Three small servo motors in each robot arm drive 3 mm pitch HTD belts, 6 mm wide. Design one driving pulley for all three, 900 a year. The belt lengths and ratios call for 24 teeth.

All positions are from the motor's mounting face. The shaft is 8 mm in diameter and 25 long. Its 2 mm wide key lies from 7 to 15 and stands 0.8 mm proud. The belt's middle runs at 17.5 on one motor and at 19 on the other two. The motor's pilot is 2.5 high, and a plate 4.76 thick surrounds the shaft with a 30 mm hole.

On one motor the belt is already in place, and the pulley must slide into the slack loop, shaft end first. Each belt's driven pulley has one flange, on the side away from the motor. Peak torque is 0.3 N m, in both directions, at up to 5,100 rpm.

Because the pulley has to enter a hanging belt, it gets a flange on the motor's side only. The toothed face is 7.5 mm long for the 6 mm belt. A hub 18 mm across reaches back toward the motor and ends 5 mm from the mounting face at the nearest, just clear of the plate.

The key carries the torque: 0.3 N m at 4 mm radius is 75 N, on about 0.8 × 6 mm of key flank, or 16 MPa. Aluminium 6061-T6 takes that easily and keeps the inertia low. An M3 set screw in the hub bears on the key and holds the pulley along the shaft; it meets the key at both belt positions.

I turn the blank from bar, mill the tooth spaces and broach the keyway.

CAD program (CadQuery, mm):

```python
"""Small motor pulley, with its axis on z and the shaft's end up.

z = 0 is the toothed side of the flange: 14 mm from the motor's mounting face where the belt's middle runs at 17.5, and 15.5 mm where it runs at 19.
"""

import math
import cadquery as cq

LEAD_IN = 0.5
BORE_CHAMFER = 0.3
KEY_WIDE, KEY_IN_HUB = 2, 1.0  # DIN 6885 A, by the shaft's diameter
PITCH, LINE, GROOVE, GROOVE_DEEP = 3, 0.38, 1.9, 1.25
FLANGE_OVER = 1.7
TEETH, BORE, FACE, FLANGE = 24, 8, 7.5, 1
HUB, HUB_D = 8, 18
SCREW, SCREW_AT = 3, -5

pitch_radius = TEETH * PITCH / (2 * math.pi)
tip = round(pitch_radius - LINE, 2)
rim = tip + FLANGE_OVER
low = -FLANGE - HUB


def pulley_blank():
    bore, hub = BORE / 2, HUB_D / 2
    return (
        cq.Workplane("XZ")
        .polyline([
            (bore, low + BORE_CHAMFER),
            (bore + BORE_CHAMFER, low),
            (hub - LEAD_IN, low),
            (hub, low + LEAD_IN),
            (hub, -FLANGE),
            (rim, -FLANGE),
            (rim, 0),
            (tip, 0),
            (tip, FACE),
            (bore + BORE_CHAMFER, FACE),
            (bore, FACE - BORE_CHAMFER),
        ])
        .close()
        .revolve(360, (0, 0, 0), (0, 1, 0))
    )


def tooth_space():
    """A round bottom, and flanks that open toward the tips."""
    r = GROOVE / 2
    root = tip - GROOVE_DEEP + r
    # The flanks touch the bottom's circle and one 1.25 times as large, 1.2 r further out
    c = -0.25 / 1.2
    s = math.sqrt(1 - c**2)
    bottom_x, bottom_y = root + r * c, r * s
    mouth_x, mouth_y = root + 1.2 * r + 1.25 * r * c, 1.25 * r * s
    return (
        cq.Workplane("XY")
        .moveTo(mouth_x, mouth_y)
        .lineTo(bottom_x, bottom_y)
        .threePointArc((root - r, 0), (bottom_x, -bottom_y))
        .lineTo(mouth_x, -mouth_y)
        .close()
        .extrude(FACE)
    )


def make_small_motor_pulley():
    part = pulley_blank()

    groove = tooth_space()
    for i in range(TEETH):
        part = part.cut(groove.rotate((0, 0, 0), (0, 0, 1), i * 360 / TEETH))

    keyway = (
        cq.Workplane("XY", origin=(0, 0, low))
        .box(BORE / 2 + KEY_IN_HUB, KEY_WIDE, FACE - low, centered=(False, True, False))
    )
    set_screw = cq.Workplane("YZ").center(0, SCREW_AT).circle(SCREW / 2).extrude(40)
    return part.cut(keyway).cut(set_screw)


result = make_small_motor_pulley()
```
